Fixed upright pivot for a swinging arm in a sachet sealer. Heights are in mm from the top of the deck it stands on.

- Deck: steel, 6 thick, with a 10.2 hole, reachable from below.
- Arm: 40 high, from 20 to 60, with two oil-filled bronze bushes of 16 bore. The lower bush has a flange, 24 across and 2 thick, whose underside is at 18.
- Above the arm: a loose steel washer, 26 across, 3 thick, bore 6.6. It must keep the arm down without pinching it.
- Motion: 13 degrees to and fro, about 19 times a minute.
- Worst load, sideways: 390 N from the jaw at height 40 and 507 N from the cam at height 68, both the same way.
- Four for each machine, all alike: 1,200 a year.

The post is a short cantilever with 897 N at its side, and it also has to be a smooth journal for bronze bushes. I turn it from C45 and blacken it. Journal and shoulder are cut in one chucking, so the arm swings square to the shoulder.

The foot is 28 across and 18 high, and the bush's flange runs on its top. The journal is 15.96, which gives 0.04 play in the bushes. It is 42.2 long against 42 of arm and flange, so the washer tightens on the post and leaves the arm 0.2 free.

The weakest place is the journal's root, where the foot's drilling still reaches in: (390 x 22 + 507 x 50) / 367 mm³ = 92 MPa, well below C45's yield.

An M10 bolt from below holds the foot. Tipping takes 390 x 40 + 507 x 68 = 50,000 N mm, about 3.7 kN of bolt pull, well within an M10. An M6 thread on top takes the washer's screw.

CAD program (build123d, mm):

```python
"""Pivot post."""

from build123d import *

X, Y, Z, ZERO = Vector(1, 0, 0), Vector(0, 1, 0), Vector(0, 0, 1), Vector(0, 0, 0)
CUT = Mode.SUBTRACT
PITCH = {3: 0.5, 4: 0.7, 5: 0.8, 6: 1, 8: 1.25, 10: 1.5}
SLIP = 0.04  # play of a shaft that is pushed into its bore by hand
LEAD_IN = 0.5  # chamfer on turned ends and at the mouths of bores
PIVOT_D = 16
POST_BASE = 20
BUSH_FLANGE = 2
ARM_H = 40


def place(at, way=Z, across=None):
    """A frame at a point, its z along way and its x along across."""
    return Location(Plane(at, x_dir=across or (Y if abs(way.X) > 0.99 else X), z_dir=way))


def places(points, way=Z, across=None):
    return [place(point, way, across) for point in points]


def drill(d, depth, points, way=Z):
    with Locations(*places(points, way)):
        Cylinder(d / 2, depth, align=(Align.CENTER, Align.CENTER, Align.MIN), mode=CUT)


def tap(m, depth, points, way=Z, pitch=None):
    """Blind tapped holes, drilled three pitches deeper than the thread."""
    pitch = pitch or PITCH[m]
    drill(m - pitch, depth + 3 * pitch, points, way)
    drill(m, depth, points, way)


def turned(profile, at=ZERO, way=Z, mode=Mode.ADD):
    """A closed profile of (diameter, height), revolved."""
    with BuildSketch(Plane(place(at, way) * Plane.XZ.location)) as outline:
        Polygon(*[(d / 2, z) for d, z in profile], align=None)
    revolve(outline.sketch, Axis(at, way), mode=mode)


def shaft(steps, z=0, leads=(LEAD_IN, LEAD_IN), mode=Mode.ADD):
    """(diameter, length) steps along z, with a lead-in at each end; cut, they are a bore."""
    flare, profile = -2 if mode == Mode.ADD else 2, []
    for d, length in steps:
        profile += [(d, z), (d, z + length)]
        z += length
    (first_d, low), (last_d, high) = profile[0], profile[-1]
    ends = [(0, low), (first_d + flare * leads[0], low), (first_d, low + leads[0])], [(last_d, high - leads[1]), (last_d + flare * leads[1], high), (0, high)]
    turned(list(dict.fromkeys(ends[0] + profile[1:-1] + ends[1])), mode=mode)


with BuildPart() as post:
    shaft([(28, POST_BASE - BUSH_FLANGE), (PIVOT_D - SLIP, ARM_H + BUSH_FLANGE + 0.2)])
    tap(10, 15, [ZERO])
    tap(6, 12, [(0, 0, POST_BASE + ARM_H + 0.2)], -Z)

result = post.part
```
